One end of the idler's axle has to slide fore and aft in a slot in the track frame and stay put sideways. Design the guide piece that runs in that slot.

Going outward: the fork arm's outer face is the datum. The frame plate lies from 1 to 6 mm, with a slot 24.8 mm high. An M12 x 40 bolt comes in from outside, passes your piece and the 8 mm arm, and needs 20 mm of thread in the axle.

The idler may be pushed inward with 2.5 kN, and up with 1.4 kN at this end. It moves up to 60 mm, seldom and slowly, in silt and water without grease. Quantity: 80 a year.

Rust would lock this piece in its slot, and paint would rub off in a week, so it is 316 stainless, turned from bar.

A 24 mm neck runs in the 24.8 slot. It is 6.8 mm long: 1 mm of gap, 5 of plate and 0.8 of play, so tightening the bolt clamps the bush to the arm and never pinches the frame. Under the upward load the round neck touches the slot's edge along a 5 mm line and will bed in a little, which such rare travel can bear.

A flange 38 across and 5 thick stays outside the plate. It overlaps the slot only above and below, on about 264 mm², so 2.5 kN presses at 9.5 MPa. The total of 11.8 mm plus the arm's 8 leaves the bolt 20 mm for the axle. The bore is 12.5, and a 0.5 mm chamfer leads the neck into the slot.

The model, in FreeCAD:

```python
"""Slide bush."""

import FreeCAD as App
import Part
from FreeCAD import Vector

ROLLER_L = 128
IDLER_HUB = (74, 110)  # diameter, length
WHEEL_GAP = 6  # between a wheel and its side plates
BEAM_T = 5  # bears 2.5 kN sideways on the idler
FORK_T = 8
BUSH_D, BUSH_BORE, BUSH_FLANGE_D, BUSH_FLANGE_T = 24, 12.5, 38, 5
BEAM_IN = ROLLER_L / 2 + WHEEL_GAP
FORK_IN = IDLER_HUB[1] / 2 + WHEEL_GAP
BUSH_NECK = BEAM_IN + BEAM_T + 0.8 - FORK_IN - FORK_T


def section(corners):
    """Half of a turned piece, corners (radius, z), to be revolved about z."""
    points = [Vector(r, 0, z) for r, z in corners]
    return Part.Face(Part.makePolygon(points + points[:1]))


flange = BUSH_FLANGE_T

bush = section([
    (BUSH_BORE / 2, 0),
    (BUSH_D / 2 - 0.5, 0),
    (BUSH_D / 2, 0.5),
    (BUSH_D / 2, BUSH_NECK),
    (BUSH_FLANGE_D / 2, BUSH_NECK),
    (BUSH_FLANGE_D / 2, BUSH_NECK + flange),
    (BUSH_BORE / 2, BUSH_NECK + flange),
]).revolve(Vector(0, 0, 0), Vector(0, 0, 1), 360)

result = bush
Part.show(result)
```
